- Four of these posts hold a flat electronics box above the frame of a construction-kit car.
- Datum: centre of the post's lower face, z up.
- Below, at z = 0: a 15 mm wide beam with a groove along its top. A loose strip joins the beam to the post; its upper head is 4.16 mm wide on a 2.9 mm neck and stands 2.8 mm above the datum, running along x.
- Above, at z = 15: the box's floor, with a keyhole slot on the post's axis. The slot has a 4.1 mm round core centred 2.4 mm up, a 3 mm mouth and 3 mm depth. The box is set down and pushed sideways into place.
- Neighbours on the 15 mm grid may stand against any side.
- Load: 50 N downward, at worst all on one post.
- Learners fit and remove it by hand, indoors.
- Yearly need: 40,000.

Only the two ends have work to do, so the middle is an angle: two 2 mm walls between a foot and a head. With a 3 mm slot in each wall, 44 mm² remains, and 50 N gives 1.1 N/mm² in direct compression, or about 4 N/mm² with the bending, as the load stands off the walls' centre. A solid post would add material and cooling time for nothing.

The foot is 4.2 mm thick, which leaves 1.2 mm above its 3 mm deep groove. The 2.5 mm head carries a moulded peg. Its 4.16 mm flanks are tight in the 4.1 mm slot, and it is square, so the box can slide on along either grid direction. At 2.8 mm high, it stays within the slot's depth.

The part is injection moulded in PA6, which is tough enough for repeated fitting. Three slides form the groove, the open side and the peg's undercuts.

CAD program (CadQuery, mm):

```python
"""Girder 15."""

import math
import cadquery as cq

GRID = 15
HALF = GRID / 2
EDGE = 0.3  # broken edges of the blocks
GROOVE_D, GROOVE_MOUTH, GROOVE_CENTRE = 4.1, 3, 2.4  # round core, its mouth, depth of its centre
GROOVE_SHALLOW = 3  # for pegs only
PEG_D, PEG_NECK, PEG_H = 4.16, 2.9, 2.8  # the head's flanks are tight in the groove
GIRDER_WALL, GIRDER_FOOT, GIRDER_HEAD = 2, 4.2, 2.5
SLOT_L, SLOT_Z = 5.5, 8.4


def outline(plane, d, neck, height):
    """Neck and flattened round head that stand on the plane's x axis."""
    r = d / 2
    neck_top = GROOVE_CENTRE - math.sqrt(r**2 - (neck / 2) ** 2)
    flat = math.sqrt(r**2 - (height - GROOVE_CENTRE) ** 2)
    return (
        cq.Workplane(plane)
        .moveTo(-neck / 2, 0)
        .lineTo(neck / 2, 0)
        .lineTo(neck / 2, neck_top)
        .threePointArc((r, GROOVE_CENTRE), (flat, height))
        .lineTo(-flat, height)
        .threePointArc((-r, GROOVE_CENTRE), (-neck / 2, neck_top))
        .close()
    )


def peg():
    """A square peg on z = 0: it slides into a groove either way."""
    along_x = outline("YZ", PEG_D, PEG_NECK, PEG_H).extrude(PEG_D, both=True)
    along_y = outline("XZ", PEG_D, PEG_NECK, PEG_H).extrude(PEG_D, both=True)
    return along_x.intersect(along_y)


def end_groove():
    """The room of an undercut groove along x, above the face at z = 0."""
    return outline("YZ", GROOVE_D, GROOVE_MOUTH, GROOVE_SHALLOW).extrude(HALF, both=True)


length = GRID

room = (
    cq.Workplane("XY")
    .box(GRID, GRID, length - GIRDER_FOOT - GIRDER_HEAD, centered=(True, True, False))
    .translate((-GIRDER_WALL, -GIRDER_WALL, GIRDER_FOOT))
)

# One slot in each of the two walls
slot_x = (
    cq.Workplane("XY")
    .box(GIRDER_WALL, GROOVE_MOUTH, SLOT_L)
    .translate((HALF - GIRDER_WALL / 2, 0, SLOT_Z))
)
slot_y = (
    cq.Workplane("XY")
    .box(GROOVE_MOUTH, GIRDER_WALL, SLOT_L)
    .translate((0, HALF - GIRDER_WALL / 2, SLOT_Z))
)

result = (
    cq.Workplane("XY")
    .box(GRID, GRID, length, centered=(True, True, False))
    .edges()
    .chamfer(EDGE)
    .cut(room)
    .cut(slot_x)
    .cut(slot_y)
    .cut(end_groove())
    .union(peg().translate((0, 0, length)))
)
```
